The front part of a toy grand piano's top is fixed. Children lean on it, and it carries a removable music desk.

Datum: x from the centre line, y from the case's front.

- Rests on two side boards, x = 239 to 251 on each side, whose rims begin at y = 103.
- Two cleats, 18 mm square and 90 mm long, hold it from below at x = ±230. Their 3 x 25 screws stand at y = 140 and 196 and reach 7 mm into it.
- A name board, y = 113 to 122, ends 1 mm below it.
- A hinged lid begins at y = 226.
- The music desk is a 9 mm board with a tenon 160 mm wide and 20 mm long. It must lean back 22 degrees, its rear face meeting the top at y = 173, and lift out by hand.
- Load: 250 N, anywhere.
- 20,000 a year.

Leaning sets the thickness. Over 478 mm between the sides, 250 N in the middle gives 29,900 N mm. In 12 mm MDF, with the desk's slot taken out, the section is about 127 x 12 mm and the stress near 10 MPa, half of what the board bears. The strip behind the slot sees somewhat more. After 1 mm of sag the name board helps.

The board runs from y = 87 to 224, which leaves 2 mm to the lid, and overhangs each side by 7 mm.

The slot is 9.3 mm wide and 180 mm long, and passes right through at 21 degrees. The 0.3 mm of play lets the desk settle one degree further back, at 22.

The outline is routed and its edges rounded to 4 mm for arms and paint. The slot needs an angled fixture. The four screw pilots stop 9 mm deep, so none shows on top.

The model, in OpenSCAD:

```openscad
// Top.

$fn = 96;

BOARD = 12;
SOFT_EDGE_R = 4;
BLUNT_R = 5;
INSIDE = 239;  // half the width between the sides
TOP_HALF = 258;
TOP_FRONT = 87;
TOP_REAR = 224;
CORNER_R = 10;
SIDE_SCREW_Y = [150, 186];
CLEAT = 18;
CLEAT_SCREWS = [-28, 28];
CLEAT_X = INSIDE - CLEAT / 2;
CLEAT_Y = (SIDE_SCREW_Y[0] + SIDE_SCREW_Y[1]) / 2;
PILOT_3 = 2.1;
PILOT_DEPTH = 9;  // blind, in a board's face
DESK_Y = 173;
SLOT_LENGTH = 180;
SLOT_W = 9.3;
SLOT_DEPTH = 17;
SLOT_LEAN = 21;  // the desk leans one degree more in its play
TOP_PILOTS = [for (side = [-1, 1], y = CLEAT_SCREWS) [side * CLEAT_X, CLEAT_Y + y]];
eps = 0.01;

// A disc of the board's thickness with both rims rounded over.
module soft_disc(r) {
    rotate_extrude()
        intersection() {
            square([r, BOARD]);
            offset(r = SOFT_EDGE_R)
                translate([-r, SOFT_EDGE_R])
                    square([2 * r - SOFT_EDGE_R, BOARD - 2 * SOFT_EDGE_R]);
        }
}

// A routed board with both faces rounded over.
module rounded_board() {
    hull()
        for (side = [-1, 1]) {
            translate([side * (TOP_HALF - CORNER_R), TOP_FRONT + CORNER_R, 0])
                soft_disc(CORNER_R);
            translate([side * (TOP_HALF - BLUNT_R), TOP_REAR - BLUNT_R, 0])
                soft_disc(BLUNT_R);
        }
}

// The solid to cut away for the slot, which leans as the desk does and holds its tenon both ways.
module desk_slot() {
    translate([0, DESK_Y, BOARD])
        rotate([-SLOT_LEAN, 0, 0])
            translate([0, -SLOT_W / 2, -SLOT_DEPTH])
                linear_extrude(2 * BOARD)
                    hull()
                        for (side = [-1, 1])
                            translate([side * (SLOT_LENGTH - SLOT_W) / 2, 0])
                                circle(d = SLOT_W);
}

module pilots() {
    for (p = TOP_PILOTS)
        translate([p[0], p[1], -eps])
            cylinder(d = PILOT_3, h = PILOT_DEPTH + eps);
}

difference() {
    rounded_board();
    desk_slot();
    pilots();
}
```
